On our 2 t crane the boom does not sit on its pivot but above it, so that it can swing down past the mast. Design the link between the two.

Datum: the pivot axis, boom level, x forward. The boom is a 90 mm square tube whose flat underside is 137 mm up and whose rear end is at x = 15. The pivot runs in a steel bush, 34.8 mm across and 58.5 mm long, to be welded in. Fixed cheeks stand 60 mm apart on either side. The mast's top is 95 mm from the pivot. The boom swings from 67° below level to 32° above.

The pivot pulls with up to 40 kN. The worst bending comes with the boom right down: 32 kN acting 157 mm from the middle of the joint with the boom. Proof load 150%. 2,000 a year.

The link must fit between cheeks 60 mm apart and resist 32 kN x 157 mm = 5.0 kN·m. A 90 x 50 x 8 box tube in S355 leaves 5 mm a side and has 38.6 cm³, so it sees 130 MPa, or 195 MPa at proof load. It is sawn, bored, welded and coated with the boom.

It leans forward at 60°. An upright tube would stand two thirds behind the boom's end at x = 15. Leaning, it meets the underside from x = 27 to 131, all of it on the boom. The upper end is sawn 30° off square to lie flat there.

A 35 mm bore through both walls takes the bush. The tube runs on 47 mm past the pivot, which leaves 29 mm of wall beyond the bore; 40 kN shears it with 42 MPa. The tail's corners swing at a radius of 65 mm, so they pass the mast's top by about 30 mm.

The model, in OpenSCAD:

```openscad
// Elbow, drawn lying down: x runs from the pivot axis up the tube, which in place rises forward at 60 degrees to the level boom.

$fn = 96;

// the elbow's box tube
STUB_W = 50;
STUB_H = 90;
STUB_WALL = 8;
STUB_R = 10;
BOOM_H = 90;
BOOM_Z = 182;
ELBOW_ANGLE = 60;
ELBOW_TAIL = 47;
ELBOW_L = (BOOM_Z - BOOM_H / 2) / sin(ELBOW_ANGLE);
PIVOT_BUSH_D = 35;

// Rectangle with rounded corners
module rounded_rect(w, h, r) {
    offset(r = r)
        square([w - 2 * r, h - 2 * r], center = true);
}

// Stock tube along x, long enough for the bevel
module tube() {
    start = -ELBOW_TAIL;
    end = ELBOW_L + STUB_H / 2;
    translate([start, 0, 0])
        rotate([90, 0, 90])
            linear_extrude(height = end - start)
                difference() {
                    rounded_rect(STUB_W, STUB_H, STUB_R);
                    rounded_rect(STUB_W - 2 * STUB_WALL, STUB_H - 2 * STUB_WALL, STUB_R - STUB_WALL);
                }
}

// Bevelled saw cut at the boom end
module offcut() {
    run = STUB_H * tan(90 - ELBOW_ANGLE);
    rotate([90, 0, 0])
        linear_extrude(height = 2 * STUB_W, center = true)
            polygon([
                [ELBOW_L + run, -STUB_H],
                [ELBOW_L + run, STUB_H],
                [ELBOW_L - run, STUB_H]
            ]);
}

// Pivot hole right through along y
module pivot() {
    rotate([90, 0, 0])
        cylinder(d = PIVOT_BUSH_D, h = 200, center = true);
}

difference() {
    tube();
    offcut();
    pivot();
}
```
